In a robot joint's reducer, one central pinion drives three gears, each on its own crankshaft. Design the gear. Heights are from its rear face.

- Pinion: 12 teeth, module 2, 20°, shift +0.5, on a centre distance of 63; teeth from height −3 to 12. Reduction 4.25.
- Neighbouring gears' axes are 109 apart.
- Crankshaft: 19-tooth spline, module 1.5, 25°, shift +0.5, 29.7 over the tips. A dot on the shaft's front end, in line with a gap of the spline, shows which way its front eccentric points. Circlips, up to 38.6 across, hold the gear at heights 0 and 7.
- The gear turns in a pocket 110 across. The pocket's floor lies at height −3. In front, the driven link may reach down to height 14; it comes off for service.
- 81 Nm on the crankshaft when starting, which is about 1,600 N at the teeth.
- All three cranks must be timed alike, and the gear must come off for service from the front.
- Runs in grease; 3,600 a year.

A reduction of 4.25 from 12 teeth takes 51. Module 2 then gives the 63 mm distance exactly, with a shift of −0.5 against the pinion's +0.5. The tips come to 104, which leaves 5 mm to the next gear and 3 to the pocket.

The gear is 16MnCr5, turned, broached, hobbed and carburised. It is quenched on a splined plug, which holds the bore to size.

- The face is 12 wide. A recess, 43 across and 5 deep, brings the hub to the 7 mm between the circlips and clears the front one.
- The spline carries 81 Nm at about 37 MPa: 5.7 kN over 19 teeth, 1.35 high and 6 long.
- A 1 mm lead-in starts the gear on the shaft.
- Two M8 holes, 58 apart, take a puller.
- A shallow mark shows the timing. Since 12 and 51 both divide by three, every gear can carry it in the same place.

CAD program (CadQuery, mm):

```python
"""Spur gear."""

import math
import cadquery as cq

LEAD = 1  # lead-in chamfer of the spline
MODULE = 2
PRESSURE_ANGLE = 20
GEAR_TEETH = 51
SHIFT = 0.5  # plus on the pinion, minus on the gears
BACKLASH = 0.04  # off each tooth's thickness
GEAR_WIDTH = 12
GEAR_D = MODULE * (GEAR_TEETH + 2 - 2 * SHIFT)
GEAR_EDGE = 0.3
RECESS_D, RECESS_DEPTH, RECESS_CORNER = 43, 5, 0.8
PULLER_SPAN, PULLER_THREAD = 58, 8
MARK_FROM, MARK_TO, MARK_WIDTH, MARK_DEPTH = 29, 39, 1, 0.2  # timing mark, in line with the front eccentric
SPLINE_TEETH, SPLINE_MODULE, SPLINE_SHIFT = 19, 1.5, 0.5
SPLINE_ANGLE = 25
SPLINE_THINNING = 0.02
SPLINE_PLAY = 0.01  # a flank; gears and cranks are paired by size group
SPLINE_BORE, SPLINE_MAJOR = 27, 30.1  # in the gear


def polar(radius, angle):
    return radius * math.cos(math.radians(angle)), radius * math.sin(math.radians(angle))


PULLER_PLACES = [(0, PULLER_SPAN / 2), (0, -PULLER_SPAN / 2)]


def tooth_gap(teeth, module, pressure, shift, thinning, inner, outer):
    """The space between two involute teeth, about +x, from the diameter inner to outer."""
    alpha = math.radians(pressure)
    base = module * teeth * math.cos(alpha)
    at_pitch = (math.pi / 2 - 2 * shift * math.tan(alpha) + thinning / module) / teeth

    def flank(d):
        roll = math.acos(min(base / d, 1))
        return polar(d / 2, math.degrees(at_pitch + math.tan(roll) - roll - math.tan(alpha) + alpha))

    start = max(inner, base)
    upper = [flank(start + (outer - start) * k / 5) for k in range(6)]
    lower = [(x, -y) for x, y in reversed(upper)]
    x, y = flank(inner)

    gap = cq.Workplane("XY").moveTo(x, y)
    if inner < base:
        gap = gap.lineTo(*upper[0])
    gap = (
        gap.spline(upper[1:], includeCurrent=True)
        .threePointArc((outer / 2, 0), lower[0])
        .spline(lower[1:], includeCurrent=True)
    )
    if inner < base:
        gap = gap.lineTo(x, -y)
    return gap.threePointArc((inner / 2, 0), (x, y)).close()


def all_round(gap, teeth):
    """A solid gap, repeated for every tooth."""
    return cq.Workplane("XY").polarArray(0, 0, 360, teeth).eachpoint(lambda loc: gap.val().moved(loc))


def hobbed_gaps(teeth, module, pressure, shift, thinning, width):
    """All the gaps that a hob cuts, 2.25 modules deep."""
    root = module * (teeth - 2.5 + 2 * shift)
    gap = tooth_gap(teeth, module, pressure, shift, thinning, root, root + 4.8 * module)
    return all_round(gap.extrude(width), teeth)


def splined_bore(depth):
    """The gear's bore: a circle, with the crank's teeth and their play cut into it."""
    gap = tooth_gap(SPLINE_TEETH, SPLINE_MODULE, SPLINE_ANGLE, SPLINE_SHIFT, SPLINE_THINNING - 2 * SPLINE_PLAY, SPLINE_BORE, SPLINE_MAJOR + 0.2)
    return (
        cq.Workplane("XY")
        .circle(SPLINE_MAJOR / 2)
        .extrude(depth)
        .cut(all_round(gap.extrude(depth), SPLINE_TEETH))
    )


floor = GEAR_WIDTH - RECESS_DEPTH
gear = (
    cq.Workplane("XY")
    .circle(GEAR_D / 2)
    .extrude(GEAR_WIDTH)
    .faces(">Z")
    .workplane()
    .hole(RECESS_D, RECESS_DEPTH)
    .faces("<Z or >Z")
    .edges()
    .chamfer(GEAR_EDGE)
    .faces(cq.NearestToPointSelector((0, 0, floor)))
    .edges()
    .fillet(RECESS_CORNER)
)
gear = gear.cut(hobbed_gaps(GEAR_TEETH, MODULE, PRESSURE_ANGLE, -SHIFT, BACKLASH, GEAR_WIDTH))
gear = gear.cut(splined_bore(floor))
gear = gear.cut(cq.Workplane(obj=cq.Solid.makeCone(SPLINE_BORE / 2 + LEAD, SPLINE_BORE / 2 - LEAD, 2 * LEAD)))  # lead-in of the spline
gear = (
    gear.copyWorkplane(cq.Workplane("XY", origin=(0, 0, GEAR_WIDTH)))
    .pushPoints(PULLER_PLACES)
    .hole(PULLER_THREAD)
)
gear = (
    gear.copyWorkplane(cq.Workplane("XY", origin=(0, 0, GEAR_WIDTH)))
    .pushPoints([((MARK_FROM + MARK_TO) / 2, 0)])
    .slot2D(MARK_TO - MARK_FROM + MARK_WIDTH, MARK_WIDTH)
    .cutBlind(-MARK_DEPTH)
)

result = gear
```
